Above the floor where four dispensing chips are parked, walls must guide each chip and the arm's head, and hold the chip down against 7 N. We need 300 a year.

Datum: housing centre, x right, y rearward. Nose centres and headings: (-83.5,-43) at -92.8°, (-106,-26.5) at -109.6°, (-123.5,-2) at -126.7°, (-128,30) at -141.8°. Chips enter nose first.

- Chip: flange 19 mm wide, running in the floor's recess just below the walls. Above it the body is 16 wide with a round nose; the head is 15.6 wide. Both swing slightly while leaving.
- Floor: reaches 13 mm from each nose centre and 11.5 to each side at the mouth, 25 behind. It is cut away beside the first chip for the arm.
- A steel cap, 2 mm thick, lies on top. M2 x 16 screws pass through at (-94.5,-31), (-114,-13.5) and (-124,17), and need 7 mm of thread in the floor.

Chips and a plated head rub along these walls at every change, so I choose acetal: it slides well without grease and does not scratch either.

Each bay is 16.6 mm wide. That leaves 0.3 mm on each side of the chip's body, and up to 16 mm behind the nose's centre the wall covers 0.9 to 1.2 mm of the flange on both sides, which holds the chip when the head rises. From there the bay widens slowly, because the chip swings as it leaves.

The outside follows the floor, including the cut beside the first chip. Between two bays the walls run out to points; I round these to 0.75 mm so that they neither break nor catch a chip.

The height is 6.5 mm. With the 2 mm cap, an M2 x 16 screw then reaches 7.5 mm into the floor. The holes are 2.05 mm, a close fit, so the screws themselves locate the liner. It is milled from plate, as one liner per instrument does not pay for a mould.

The part in build123d (millimetres):

```python
"""Left dock liner."""

from math import acos, atan2, cos, degrees, dist, radians, sin
from build123d import *

UP = (0, 0, 1)
RIGHT = (1, 0, 0)
REAR = (0, 1, 0)
HANGING = (Align.CENTER, Align.CENTER, Align.MAX)
SIDES = (-1, 1)


def polar(centre, radius, angle):
    return centre[0] + radius * cos(radians(angle)), centre[1] + radius * sin(radians(angle))


def bearing_to(start, end):
    return degrees(atan2(end[1] - start[1], end[0] - start[0]))


def local(frame, x, y):
    """A point given in a frame (x, y, angle)."""
    return polar(polar(frame, x, frame[2]), y, frame[2] + 90)


SHOULDER_X = 15.5
SHOULDER_Y = 38
UPPER = 64
FORE = 84
SHOULDERS = {side: (side * SHOULDER_X, SHOULDER_Y) for side in SIDES}


def linkage(side, wrist):
    """The directions of one upper arm and its forearm for a place of the wrist, and their elbow."""
    shoulder = SHOULDERS[side]
    reach = dist(shoulder, wrist)
    upper = bearing_to(shoulder, wrist) + side * degrees(acos((UPPER ** 2 + reach ** 2 - FORE ** 2) / (2 * UPPER * reach)))
    elbow = polar(shoulder, UPPER, upper)
    return upper % 360 if side < 0 else (upper + 180) % 360 - 180, bearing_to(elbow, wrist), elbow


DOCKS = {side: [(*nose, linkage(-1, nose)[1]) for nose in noses] for side, noses in
         {-1: [(-83.5, -43), (-106, -26.5), (-123.5, -2), (-128, 30)], 1: [(108.5, -25), (112, 3)]}.items()}
DOCK_R, DOCK_L, DOCK_MOUTH = 13, 25, {-1: 11.5, 1: 12.4}
BAYS = {-1: [(0, 8.3), (-16, 8.3), (-50, 9.5)], 1: [(0, 8.3), (-6, 9), (-16, 8.5), (-50, 14.3)]}  # half widths: the chip swings as it leaves
FOREARM_ROOM = [(-9, 13.1), (-9, 14), (-30, 14), (-30, 6.5), (-19.5, 7.5), (-16.5, 10.8)]  # cut off the first dock
LINER_T = 6.5
CAP_SCREWS = {-1: [(-94.5, -31), (-114, -13.5), (-124, 17)], 1: [(101, -10.7), (108, -10.7)]}


def facing(way, points, level=None):
    """Places on a face that looks that way; the level completes points that are given in the face."""
    axis = [abs(part) for part in way].index(1)
    spots = [point if level is None else (*point[:axis], level, *point[axis:]) for point in points]
    return [Plane(spot, x_dir=REAR if axis == 0 else RIGHT, z_dir=way).location for spot in spots]


def bore(d, depth):
    Cylinder(d / 2, depth, align=HANGING, mode=Mode.SUBTRACT)


def blend(inside, outside=0):
    """Rounds the corners of the sketch in work."""
    offset(amount=inside)
    offset(amount=-inside - outside)
    if outside:
        offset(amount=outside)


def bullet(widths):
    """Round about the origin, and with these half widths behind it."""
    with BuildSketch() as shape:
        with BuildLine():
            CenterArc((0, 0), widths[0][1], -90, 180)
            Polyline(*widths, *[(x, -y) for x, y in reversed(widths)])
        make_face()
    return shape.sketch


def bays(side, widths, mode=Mode.ADD):
    for x, y, angle in DOCKS[side]:
        add(Pos(x, y) * Rot(Z=angle) * bullet(widths), mode=mode)


def round_tips(sketch, radius):
    """Blunts the walls where they run out between two docks."""
    for corner in sketch.vertices():
        ways = [(edge.center() - corner.center()).normalized() for edge in sketch.edges().filter_by(GeomType.LINE) if edge.distance_to(corner) < 1e-6]
        if len(ways) == 2 and ways[0].get_angle(ways[1]) < 40:
            fillet(sketch.vertices().sort_by_distance(corner.center())[0], radius)


def dock_outline(side):
    with BuildSketch() as outline:
        bays(side, [(0, DOCK_R), (-DOCK_L, DOCK_MOUTH[side])])
        for one, other in zip(DOCKS[side], DOCKS[side][1:]):
            with BuildLine():
                Polyline(one[:2], other[:2], *[local(dock, -DOCK_L, -side * DOCK_MOUTH[side]) for dock in (other, one)], close=True)
            make_face()
        blend(3.5)
        if side < 0:
            Polygon(*[local(DOCKS[side][0], *corner) for corner in FOREARM_ROOM], align=None, mode=Mode.SUBTRACT)
    return outline.sketch


def dock_wall(side):
    with BuildSketch() as wall:
        add(dock_outline(side))
        bays(side, BAYS[side], Mode.SUBTRACT)
        round_tips(wall, 0.75)
    return wall.sketch


side = -1

with BuildPart() as liner:
    extrude(dock_wall(side), LINER_T, dir=UP)
    with Locations(facing(UP, CAP_SCREWS[side], LINER_T)):
        bore(2.05, LINER_T)  # a close fit: the screws locate it

result = liner.part
```
